- What it does: last gear of a pool cleaner's reduction; it turns the shaft that drives all the wheels, at about 30 rpm.
- Shaft: round, 7.94 mm. A 3 x 16 mm cross pin is already fixed in it when it is pushed in from the left, with the gear waiting in place.
- Datum: the turbine's end face on the same shaft, distances toward the left.
- Cross pin's axis at 5.0 mm; a ball bearing's inner ring at 11.5 mm. The gear sits between turbine and bearing and keeps them apart.
- Driven by a pinion of 17 teeth, module 0.8, shift +0.3, on an axis 44 mm away, from 1.5 to 9.4 mm. The pinion is one piece with a wheel of 38.2 mm radius, which ends at -0.6 mm, and a 27 mm shoulder between the two.
- Housing: 41.6 mm inside radius. Its end wall, from 8.8 to 10.2 mm, has a 13.8 mm hole for a hub and, in the housing's lower half, an 18 mm wide notch that lets the cross pin in. The housing's upper half and the bearing are fitted after the shaft.
- Torque: up to 2.1 N m with the wheels jammed.
- Under water, no grease, 30,000 a year.

The 44 mm centre distance and the 17-tooth pinion leave 93 teeth for this gear. It is moulded in acetal, which needs no grease under water. The face is 6.3 mm wide and lies inside the pinion's length, so side play costs no contact.

Torque goes to the shaft by the cross pin. The hub has a slot of about 16.6 x 3.2 mm, open toward the left, into which the pin slides as the shaft goes in. The slot's ends are closed by a boss 21 mm long. Each half of the pin pushes with 2.1/(2 × 0.006) = 175 N. The slot's sides are flat, so the round pin touches them along a line about 4 mm long. By Hertz's formula the peak pressure is about 170 MPa (E = 2.8 GPa), well above acetal's yield stress of about 65 MPa, and the pin beds in. At 65 MPa its groove is 175/(4 × 65) = 0.67 mm wide and 0.67²/(8 × 1.5) = 0.04 mm deep, which costs a little more play in the slot but not the drive.

The hub is 11.2 mm long and fills the space between turbine and bearing but for 0.1 to 0.2 mm at each end. It slims to 12.2 mm to pass the housing's hole. The disc is cored from both sides to a 2 mm web and six ribs for even shrinkage. The sprue sits on the back of the boss. The pinion's large wheel passes 0.8 mm from there, so the sprue is cut off flush.

The model, in CadQuery:

```python
"""Drive gear. Its origin is the end of its hub that faces the turbine, 0.2 mm to the left of the turbine's end face; z points to the left."""

import math
import cadquery as cq

DRAFT = 0.6
SHAFT_D, LEAD_IN = 7.938, 0.5  # 5/16 inch bright bar, a slip fit in the bearings
DRIVE_PIN_D, DRIVE_PIN_L = 3, 16  # ISO 2338 pins across the drive shaft, each captive in the slot of its hub
LEFT_X = 94.5
PULLEY_X = -54.1
LEFT_HUB_END = -12.9
MODULE, SHIFT, BACKLASH = 0.8, 0.3, 0.24
GEAR_TEETH = 93
GEAR_X = 62.2
LEFT_BEARING_X = 73.5


def polar(r, degrees):
    return r * math.cos(math.radians(degrees)), r * math.sin(math.radians(degrees))


def turned(*profile):
    """Revolves a profile of (radius, height) about the z axis."""
    return cq.Workplane("XZ").polyline(profile).close().revolve(360, (0, 0, 0), (0, 1, 0))


def shaft_bore(z0, z1, play=0.1):
    """The bore for a shaft along z, with a lead-in at each end."""
    r = (SHAFT_D + play) / 2
    return turned((0, z0), (r + LEAD_IN, z0), (r, z0 + LEAD_IN), (r, z1 - LEAD_IN), (r + LEAD_IN, z1), (0, z1))


def pin_boss(start, end):
    return (
        cq.Workplane("XY", origin=(0, 0, start))
        .slot2D(DRIVE_PIN_L + 5, DRIVE_PIN_D + 4.6)
        .extrude(end - start, taper=DRAFT)
    )


def pin_slot(mouth, floor):
    """The slot in a hub by which a cross pin drives it; its closed ends keep the pin in."""
    x, y = DRIVE_PIN_L / 2 + 0.35, DRIVE_PIN_D / 2 + 0.12
    return cq.Workplane("XY", origin=(0, 0, mouth)).rect(2 * x, 2 * y).extrude(floor - mouth, taper=DRAFT)


def gear(teeth, shift, z0, z1):
    """Involute teeth of 20 degrees."""
    pitch_r, pressure = MODULE * teeth / 2, math.radians(20)
    base, root, tip = pitch_r * math.cos(pressure), pitch_r - MODULE * (1.25 - shift), pitch_r + MODULE * (1 + shift)
    involute = lambda a: math.tan(a) - a
    thick = MODULE * (math.pi / 2 + 2 * shift * math.tan(pressure)) - BACKLASH / 2
    half = lambda r: math.degrees(thick / 2 / pitch_r + involute(pressure) - involute(math.acos(base / r)))
    radii = (root, (root + tip) / 2, tip)
    step = 360 / teeth
    outline = cq.Workplane("XY", origin=(0, 0, z0)).moveTo(*polar(root, -half(root)))
    for k in range(teeth):
        middle = k * step
        up, down = [polar(r, middle - half(r)) for r in radii], [polar(r, middle + half(r)) for r in radii[::-1]]
        outline = outline.threePointArc(*up[1:]).lineTo(*down[0]).threePointArc(*down[1:])
        if k < teeth - 1:
            outline = outline.lineTo(*polar(root, middle + step - half(root)))
    return outline.close().extrude(z1 - z0)


DRIVE_PIN_X = (PULLEY_X - 3.3, GEAR_X + 4.8, LEFT_X + LEFT_HUB_END + 3)  # pulley, gear and wheel; the shaft stays round in all its bearings


def gear_web(body, teeth, hub_r, z0, z1):
    """Cores a gear out from both faces, leaving a web and six ribs."""
    rim, middle = MODULE * teeth / 2 - 3.6, (z0 + z1) / 2
    pockets = cq.Sketch().circle(rim).circle(hub_r, mode="s")
    for angle in (0, 60, 120):
        pockets = pockets.rect(2 * rim + 2, 1.4, angle, mode="s")
    for start, end in ((z0 - 1, middle - 1), (middle + 1, z1 + 1)):
        body = body.cut(cq.Workplane("XY", origin=(0, 0, start)).placeSketch(pockets).extrude(end - start))
    return body


GEAR_FACE, GEAR_HUB = (1.6, 7.9), LEFT_BEARING_X - 0.1 - GEAR_X

part = gear_web(gear(GEAR_TEETH, -SHIFT, *GEAR_FACE), GEAR_TEETH, 6.9, *GEAR_FACE)
part = part.union(
    turned((0, 0), (6.3, 0), (6.5, GEAR_FACE[0]), (6.5, GEAR_FACE[1]), (6.1, GEAR_HUB), (0, GEAR_HUB))
)
for face in (0, GEAR_FACE[1]):
    part = part.union(pin_boss(sum(GEAR_FACE) / 2, face))
part = part.cut(shaft_bore(0, GEAR_HUB))
part = part.cut(pin_slot(GEAR_HUB, DRIVE_PIN_X[1] - GEAR_X - DRIVE_PIN_D / 2 - 0.5))

result = part
```
